Two wide drawers in a Louis XV style desk each need a show front, 400 a year. Take the opening's lower edge, its middle and the posts' front faces as datum. The opening is 770 mm wide and 139 mm high. The drawer's sides are 10 mm thick, with outer faces at x = ±384, and start at the posts' faces; each has an upright housing 5 mm deep, 10 to 15 mm back. A 6 mm plywood bottom, up to 0.4 mm over size, lies with its underside at 8 mm. Two cast handles, centred at x = ±231 and 68 mm up, have M4 screws at 76 mm centres and need flat seats. Their feet, up to 12 mm wide, reach from 13 mm below each screw to 17 mm above it, and slant 5 mm outward on the way up. An ornamental plate is nailed on at the middle, 57 and 84 mm up. The face follows a wave up to 7 mm deep and may stand 25 mm proud. Humidity swings from 35 to 65%.

A wave only 7 mm deep can be routed from a solid cherry board, about 31 mm thick in all, so nothing has to be bent. The face is 796 mm wide and overlaps each post by 13 mm, which stops the drawer as it closes. It ends 2 mm under the opening's top, more than the 1.5 mm that cherry of this height swells in a year.

Behind the lip, tongues 5 mm thick enter the sides' housings, so a pull on the handles bears on wood as well as glue. A groove 6.5 mm high takes the bottom. Handle feet would rock on the wave, so flat seats are sunk to one depth, 4 mm below the crests, with 4.5 mm screw holes. The edges are rounded to 8 mm, and a round groove frames the face.

The model, in CadQuery:

```python
"""Drawer front."""

import math
import cadquery as cq

WIDTH = 850
DEPTH = 400
POST = 40
EDGE_R = 8
OUT = WIDTH / 2
INNER = OUT - POST
FIT = 0.2
PLAY = 0.5
PLY_OVER = 0.5  # bought plywood of 4 or 6 may be 0.4 over its size (EN 315)
M4_CLEAR = 4.5
QUIRK_R, QUIRK_DEEP = 2, 1.8  # the round groove on drawers and posts
RIDGE, RIDGE_Y, LIP_X, HANDLE_X = 82, 1, 398, 231
CENTRE_WAVE = [(0, 0), (55, 5.5)]
WING_WAVE = [(LIP_X, 0), (310, 6), (HANDLE_X, 0), (125, 7)]
DIVIDER_T = 18
DRAWER_PITCH = 157
BACK_T = 12
REAR_RAIL_T = 22
BACK_Y = DEPTH - BACK_T
REAR_RAIL_Y = BACK_Y - REAR_RAIL_T


class Drawer:
    def __init__(self, width, height, depth, wall, floor, floor_z):
        self.width, self.height, self.depth = width, height, depth
        self.wall, self.floor, self.floor_z = wall, floor, floor_z


SIDE_PLAY, TOP_PLAY, REAR_PLAY = 1, 2, 4  # the top play takes a year's swelling of front and sides, 1.1%
BIG = Drawer(2 * (INNER - SIDE_PLAY), DRAWER_PITCH - DIVIDER_T - TOP_PLAY, REAR_RAIL_Y - REAR_PLAY, 10, 6, 8)
PROUD, FRONT_QUIRK = 16, 11
HANDLE_Z, ESCUTCHEON_Z = 68, 76
HANDLE_PITCH = 76
HEEL_X = 43  # a heel above each screw keeps the handle from rocking
SEAT_Y, SEAT_D, SEAT_ENDS = 12, 13, [(HANDLE_PITCH / 2, -7), (HEEL_X, 12.5)]  # the handles' bosses are let in
SEATS = [[(s * HANDLE_X + e * x, HANDLE_Z + z) for x, z in SEAT_ENDS] for s in (1, -1) for e in (1, -1)]
PIN_Y = [8, -19]
PIN_PILOT = (1, 10)


def block(x, y, z):
    """A box between three pairs of faces."""
    return cq.Workplane(origin=(x[0], y[0], z[0])).box(x[1] - x[0], y[1] - y[0], z[1] - z[0], centered=False)


def holes(points, y, d, depth):
    """Drills that go in from the front at y, at points (x, z)."""
    return cq.Workplane("XZ", origin=(0, y, 0)).pushPoints(points).circle(d / 2).extrude(-depth)


def slot(ends, width):
    """A drill's run between two points (x, z), from the seats' floor out to the front."""
    (x0, z0), (x1, z1) = ends
    return (
        cq.Workplane("XZ", origin=(0, -SEAT_Y, 0))
        .center((x0 + x1) / 2, (z0 + z1) / 2)
        .slot2D(math.hypot(x1 - x0, z1 - z0) + width, width, math.degrees(math.atan2(z1 - z0, x1 - x0)))
        .extrude(PROUD)
    )


def half_wave():
    """Right half of the serpentine, from the lip: ogees of two arcs, which meet in the ridge."""
    arcs = []
    for turns, way in ((WING_WAVE, cq.Vector(-1, 0, 0)), (CENTRE_WAVE, cq.Vector(1, 0, 0))):
        turns = [cq.Vector(x, y, 0) for x, y in turns]
        for a, b in zip(turns, turns[1:]):
            middle = (a + b) * 0.5
            arcs.append(cq.Edge.makeTangentArc(a, way, middle))
            arcs.append(cq.Edge.makeTangentArc(b, way * -1, middle))
        arcs.append(cq.Edge.makeTangentArc(turns[-1], way, cq.Vector(RIDGE, RIDGE_Y, 0)))
    return arcs


def both_halves(edges):
    return edges + [edge.mirror("YZ") for edge in edges]


def quirk(path):
    """The round groove along a path."""
    return cq.Workplane(cq.Plane(path.startPoint(), normal=path.tangentAt(0))).circle(QUIRK_R).sweep(path)


def serpentine(back):
    """Plan of a shaped front, from its crests at y = 0 to a flat back."""
    corners = [cq.Vector(x, y, 0) for x, y in ((LIP_X, 0), (LIP_X, back), (-LIP_X, back), (-LIP_X, 0))]
    lines = [cq.Edge.makeLine(a, b) for a, b in zip(corners, corners[1:])]
    return cq.Wire.assembleEdges(both_halves(half_wave()) + lines)


def bottom_groove(d, x, y):
    return block(x, y, (d.floor_z, d.floor_z + d.floor + PLY_OVER))


def front_joint(d):
    """What a drawer front has behind its lip. It stands clear of the rail that the sides run on"""
    half, tongue_t = d.width / 2 - d.wall, d.wall / 2
    return (
        block((-half, half), (0, d.wall), (PLAY, d.height))
        .union(block((-half - tongue_t + FIT, half + tongue_t - FIT), (d.wall, d.wall + tongue_t), (PLAY, d.height)))
        .cut(bottom_groove(d, (-d.width, d.width), (d.wall, d.depth)))
    )


def front_quirk():
    """Path of the groove round a drawer's field: its edges and its corners."""
    lip, *rest = half_wave()
    inset = FRONT_QUIRK / lip.Length()
    end = lip.positionAt(inset)
    run = both_halves([cq.Edge.makeTangentArc(end, lip.tangentAt(inset), lip.endPoint()), *rest])
    y = QUIRK_DEEP - QUIRK_R - PROUD
    low, high = PLAY + FRONT_QUIRK, BIG.height - FRONT_QUIRK
    edges = [edge.translate(cq.Vector(0, y, z)) for z in (low, high) for edge in run]
    corners = []
    for x in (end.x, -end.x):
        a, b = cq.Vector(x, end.y + y, low), cq.Vector(x, end.y + y, high)
        edges.append(cq.Edge.makeLine(a, b))
        corners += [a.toTuple(), b.toTuple()]
    return edges, corners


front = (
    cq.Workplane()
    .add(serpentine(PROUD).translate(cq.Vector(0, -PROUD, PLAY)))
    .toPending()
    .extrude(BIG.height - PLAY)
)
front = (
    front.edges()
    .filter(lambda e: e.BoundingBox().ymax < -1 and (e.geomType() == "CIRCLE" or abs(e.Center().x) > INNER))
    .fillet(EDGE_R)
)

path, corners = front_quirk()
for edge in path:
    front = front.cut(quirk(edge))
for corner in corners:
    front = front.cut(cq.Workplane(origin=corner).sphere(QUIRK_R + 0.03))

front = front.union(front_joint(BIG))
for ends in SEATS:
    front = front.cut(slot(ends, SEAT_D))
front = front.cut(holes([(x, HANDLE_Z) for (x, _), _ in SEATS], -SEAT_Y, M4_CLEAR, POST))
front = front.cut(holes([(0, ESCUTCHEON_Z + y) for y in PIN_Y], -PROUD, *PIN_PILOT))

result = front
```
